Job: the replaceable wearing face by which a floating aluminium block centres itself. 900 a year, for 500,000 dockings each, in grease that will collect weld dust and may run dry.

Measure from the floor of the block's pocket, which is 38 mm across with a 25 mm hole in its floor. A fixed 12 mm steel post passes through the middle. The block must be able to shift 5.2 mm in any direction, and your part then stops it against the post with up to 450 N.

A hardened steel cone on the post points down at the floor. It slopes 30° to the floor, from 27.5 mm diameter at a height of 5.4 mm to 15 mm diameter at 1.8 mm. Springs lift the block until your part meets this cone with 200 N. Lifting and sliding happen together at every docking.

Bronze against hardened steel still slides when the grease fails, and it wears before the cone does. I turn the ring from phosphor bronze, with bore, seat and outside in one chucking so that they share an axis.

The post and the shift fix the bore: 12 + 2 x 5.2 = 22.4 mm. Above it, a 30° seat opens to 26 mm at the top face. That is less than the cone's 27.5 mm rim, so the rim can't cut a step in the first 0.4 mm of wear. The seat's projected area is 137 mm², so 200 N gives 1.5 MPa while the block rests in the centre. Off centre, the two cones touch only along a line about 2 mm long, and at 4 mm of shift the pressure there peaks above 200 MPa. Beyond 3.7 mm the lower edge of the steel cone rides on the seat, and at 5.2 mm only 0.35 mm of the line is left, so the pressure is far higher. That line sets the wear, so the 1.5 MPa doesn't prove the 500,000 dockings; a wear test out to the full 5.2 mm must.

The ring is 5 mm thick. The seat uses only 1 mm of it, which leaves almost 4 mm of straight bore to meet the post. The outside is 38.07 mm, a press fit in the pocket. A 0.5 mm chamfer on the lower edge starts it straight. The springs' load pushes the ring onto the pocket's floor.

The model, in CadQuery:

```python
"""Thrust seat. Bronze ring whose conical seat centres the body. Origin: its underside."""

import cadquery as cq

FLOAT, FLOAT_SPARE = 4, 1.2  # in any direction; from there on to the overload stop, which leaves room for tilt and twist
EDGE = 0.5
POCKET_D = 38
SHOULDER_D = 12
CONE_SLOPE = 30  # to the floor: pressing the block down by 2.3 mm frees the rated float, and the springs slide the block back to centre even when the seat is dry
SEAT_T, SEAT_CONE_D, SEAT_PRESS = 5, 26, 0.07
FLOAT_STOP = FLOAT + FLOAT_SPARE
SEAT_BORE = SHOULDER_D + 2 * FLOAT_STOP  # the shoulder ends the float here

seat = (
    cq.Workplane("XY")
    .circle((POCKET_D + SEAT_PRESS) / 2)
    .extrude(SEAT_T)
    .faces("<Z")
    .edges()
    .chamfer(EDGE)
    .faces(">Z")
    .workplane()
    .cskHole(SEAT_BORE, SEAT_CONE_D, 180 - 2 * CONE_SLOPE)
)

result = seat
```
